- Job: closes the rear of a servo motor's stator housing, holds the rear bearing and carries a holding brake.
- Datum: the joint face to the stator housing is z = 0, rearward positive. The brake housing's joint face is at z = 15. Both housings are bored 165, and both joints must keep out water jets.
- Bearing: 72 outside, from z = -11 to 8, floating, with a wave washer behind it that is 4 mm high when free and works at 2 mm. It carries 620 N radially.
- Brake: 146 across, centred on the shaft at z = 15. Three M6 screws on radius 64, at 15, 135 and 255 degrees, reach 10 mm in. Torque is 43 N m.
- The stator housing has eight M6 threads at (±80, ±46) and (±46, ±80). Four must still hold this part when the brake housing is off. The brake housing's long screws pass through this part to the other four, at (46, 80), (80, -46), (-46, -80) and (-80, 46).
- A 28 mm shaft passes through. Winding leads lie beyond z = -14.
- Outline: within 180 square, clear of M12 heads on a 200 circle.
- 5,000 a year.

Bearing, brake and two housings must share one axis, so I make them one casting and turn the seats. A356 in a gravity die gives sound metal under the bearing seat, and 5,000 a year pays for the die.

A 5 mm web carries everything. The bearing boss stands forward from it to z = -12, with about 5.5 mm of wall, and six ribs tie it to the rim. Behind the bearing the web leaves exactly the washer's 2 mm.

Each side has an 8 mm spigot, 164.92 across, with an O-ring groove. On the rear a 3 mm ledge centres the brake, so its screws only clamp. The web alone is too thin for 10 mm of thread, so three bosses lengthen the holes to 12.

Four of the eight M6 holes are counterbored 7 deep. Their heads vanish under the brake housing and keep the shield in place when that comes off. The other four pass the long screws. Powder coat covers all but the turned faces and the threads.

CAD program (CadQuery, mm):

```python
"""Rear shield."""

import math
import cadquery as cq

CLEAR = {3: 3.4, 4: 4.5, 5: 5.5, 6: 6.6}
STOCK = 1.2
DRAFT, CORE_DRAFT = 1.5, 3  # cast walls lean by these angles
FRAME = 180
HALF = FRAME / 2
FLANGE_T = 18
HOUSING_L = 141
SHIELD_T = 15
Z_SHIELD = FLANGE_T + HOUSING_L
CORNER_D = 233
TIE_A, TIE_B, TIE_BORE = 80, 46, 12
SHORT_TIES = [(TIE_A, TIE_B), (-TIE_B, TIE_A), (-TIE_A, -TIE_B), (TIE_B, -TIE_A)]
LONG_TIES = [(y, x) for x, y in SHORT_TIES]
TIE_SEAT = 7
LOBE, NOTCH = 58.5, 68
BORE = 165
SPIGOT_L, SPIGOT_IN, SPIGOT_PLAY = 8, 155, 0.08
RING_GROOVE_W = 2.65
RING_GROOVE_DEPTH = 1.6
RING_AT = 2.5
WEB_T, RIB_T = 5, 4
REAR_BEARING = (30, 72, 19)
Z_REAR_BEARING = 148
REAR_BOSS_D = 83
BRAKE_D = 146
BRAKE_R = 64


def polar(radius, count, start=0):
    return [(radius * math.cos(a), radius * math.sin(a)) for k in range(count) for a in [math.radians(start + 360 * k / count)]]


def lean(depth, angle=DRAFT):
    return depth * math.tan(math.radians(angle))


POST_ANGLE = 75
BRAKE_MOUNTS = polar(BRAKE_R, 3, POST_ANGLE - 60)


def turned(profile):
    """Revolves a profile of (radius, z) about Z."""
    return cq.Workplane("XZ").polyline(profile).close().revolve(360, (0, 0, 0), (0, 1, 0))


def tube(outside, inside, z0, z1):
    return turned([(inside / 2, z0), (outside / 2, z0), (outside / 2, z1), (inside / 2, z1)])


def cones(points, d, z, height, angle=CORE_DRAFT):
    """Drafted bosses, d across at the tip, that hang from the level z."""
    cone = cq.Solid.makeCone(d / 2 + lean(height, angle), d / 2, height, cq.Vector(0, 0, z), cq.Vector(0, 0, -1))
    return cq.Workplane("XY").pushPoints(points).eachpoint(lambda loc: cone.moved(loc))


def ribs(r0, r1, z, height, count, start):
    """Radial ribs with draft that hang from the level z."""
    length, width = r1 - r0, RIB_T + lean(height, CORE_DRAFT)
    narrowing = 2 * lean(height, CORE_DRAFT)
    rib = (
        cq.Workplane("XY", origin=(0, 0, z))
        .rect(length, width)
        .workplane(offset=-height)
        .rect(length - narrowing, width - narrowing)
        .loft()
        .val()
    )
    return cq.Workplane("XY").polarArray((r0 + r1) / 2, start, 360, count).eachpoint(lambda loc: rib.moved(loc))


def lobed_outline(radius=1.5):
    """The square frame with its corners notched for the mounting bolts."""
    quarter = [(HALF, LOBE), (NOTCH, LOBE), (LOBE, NOTCH), (LOBE, HALF)]
    corners = [(c * x - s * y, s * x + c * y) for c, s in ((1, 0), (0, 1), (-1, 0), (0, -1)) for x, y in quarter]
    return cq.Sketch().polygon([*corners, corners[0]]).vertices().fillet(radius).reset()


def spigot_path(bore, z, way):
    """The turned outline of a spigot that rises from the joint face at z, and that face."""
    r, tip = (bore - SPIGOT_PLAY) / 2, z + way * SPIGOT_L
    return [(SPIGOT_IN / 2 - 2, tip), (r - 0.6, tip), (r, tip - way * 1.2), (r, z), (CORNER_D / 2 + 2, z)]


def turn_spigot(body, bore, z, way):
    path = spigot_path(bore, z, way)
    waste = turned([*path, (path[-1][0], z + way * 12), (path[0][0], z + way * 12)])
    groove = tube(bore + 2, bore - 2 * RING_GROOVE_DEPTH, z + way * RING_AT, z + way * (RING_AT + RING_GROOVE_W))
    return body.cut(waste).cut(groove)


def cast_spigot(bore, z, way):
    tip, r = z + way * (SPIGOT_L + STOCK), bore / 2 + STOCK
    return turned([(SPIGOT_IN / 2, z), (r + lean(SPIGOT_L), z), (r, tip), (SPIGOT_IN / 2 + lean(SPIGOT_L, CORE_DRAFT), tip)])


def cast_recess(z_floor, z_face):
    """The hollow inside a spigot, down to the web."""
    way, root = math.copysign(1, z_face - z_floor), SPIGOT_IN / 2 - lean(abs(z_face - z_floor), CORE_DRAFT)
    return turned([(0, z_floor), (root - 2, z_floor), (root - 0.6, z_floor + way * 0.6), (root, z_floor + way * 2), (SPIGOT_IN / 2, z_face), (0, z_face)])


def cast_boss(d, z_web, z_end):
    """A bearing boss, blended into the web."""
    way, root = math.copysign(1, z_end - z_web), d / 2 + lean(abs(z_end - z_web))
    return turned([(0, z_web - way), (root + 2, z_web - way), (root + 2, z_web), (root + 0.6, z_web + way * 0.6), (root, z_web + way * 2), (d / 2, z_end), (0, z_end)])


REAR_BOSS_FRONT = Z_REAR_BEARING - Z_SHIELD - 1
SHIELD_WEB = SHIELD_T - WEB_T
REAR_SEAT_R, SHIELD_HOLE_R, BRAKE_SEAT_R, LEDGE_H = REAR_BEARING[1] / 2 + 0.01, 18, BRAKE_D / 2 + 0.05, 3
SHIELD_BORE = [(REAR_SEAT_R + 0.5, REAR_BOSS_FRONT), (REAR_SEAT_R, REAR_BOSS_FRONT + 1), (REAR_SEAT_R, SHIELD_WEB), (SHIELD_HOLE_R, SHIELD_WEB), (SHIELD_HOLE_R, SHIELD_T)]
BRAKE_FACE = [(BRAKE_SEAT_R + 1.5, SHIELD_T + LEDGE_H + 1), (BRAKE_SEAT_R, SHIELD_T + LEDGE_H - 0.5), (BRAKE_SEAT_R, SHIELD_T), (SHIELD_HOLE_R - 2, SHIELD_T)]
BOSS_D, BRAKE_BOSS_H = 12, 7


def shield_casting():
    ledge = BRAKE_SEAT_R - STOCK
    core = REAR_SEAT_R - STOCK
    return (
        cq.Workplane("XY", origin=(0, 0, -STOCK))
        .placeSketch(lobed_outline())
        .extrude(SHIELD_T + 2 * STOCK, taper=1)
        .union(cast_spigot(BORE, 0, -1))
        .union(cast_spigot(BORE, SHIELD_T, 1))
        .cut(cast_recess(SHIELD_WEB, -STOCK))
        .union(ribs(REAR_BOSS_D / 2 - 3, SPIGOT_IN / 2 + 2, SHIELD_WEB + 1, SHIELD_WEB + 1, 6, 15))
        .union(cones(BRAKE_MOUNTS, BOSS_D, SHIELD_WEB + 1, BRAKE_BOSS_H + 1))
        .union(cast_boss(REAR_BOSS_D, SHIELD_WEB, REAR_BOSS_FRONT - STOCK))
        .union(turned([(ledge - 0.3, SHIELD_T), (SPIGOT_IN / 2 + 2, SHIELD_T), (SPIGOT_IN / 2 + 2, SHIELD_T + LEDGE_H), (ledge, SHIELD_T + LEDGE_H)]))
        .cut(turned([(0, REAR_BOSS_FRONT - 2), (core + 0.1, REAR_BOSS_FRONT - 2), (core - 0.6, SHIELD_WEB - STOCK), (SHIELD_HOLE_R - STOCK, SHIELD_WEB - STOCK),
                     (SHIELD_HOLE_R - STOCK - 0.5, SHIELD_T + 2), (0, SHIELD_T + 2)]))
    )


shield = shield_casting()
shield = turn_spigot(shield, BORE, 0, -1)
shield = turn_spigot(shield, BORE, SHIELD_T, 1)
shield = (
    shield
    .cut(tube(REAR_BOSS_D + 4, 0, REAR_BOSS_FRONT - 2, REAR_BOSS_FRONT))
    .cut(turned([(0, REAR_BOSS_FRONT), *SHIELD_BORE, (0, SHIELD_T)]))
    .cut(turned([*BRAKE_FACE, (BRAKE_FACE[-1][0], BRAKE_FACE[0][1])]))
    .copyWorkplane(cq.Workplane("XY", origin=(0, 0, SHIELD_T)))
    .pushPoints(SHORT_TIES)
    .cboreHole(CLEAR[6], TIE_BORE - 1, TIE_SEAT, SHIELD_T)
    .pushPoints(LONG_TIES)
    .hole(CLEAR[6], SHIELD_T)
    .pushPoints(BRAKE_MOUNTS)
    .hole(6, SHIELD_T)
)

result = shield
```
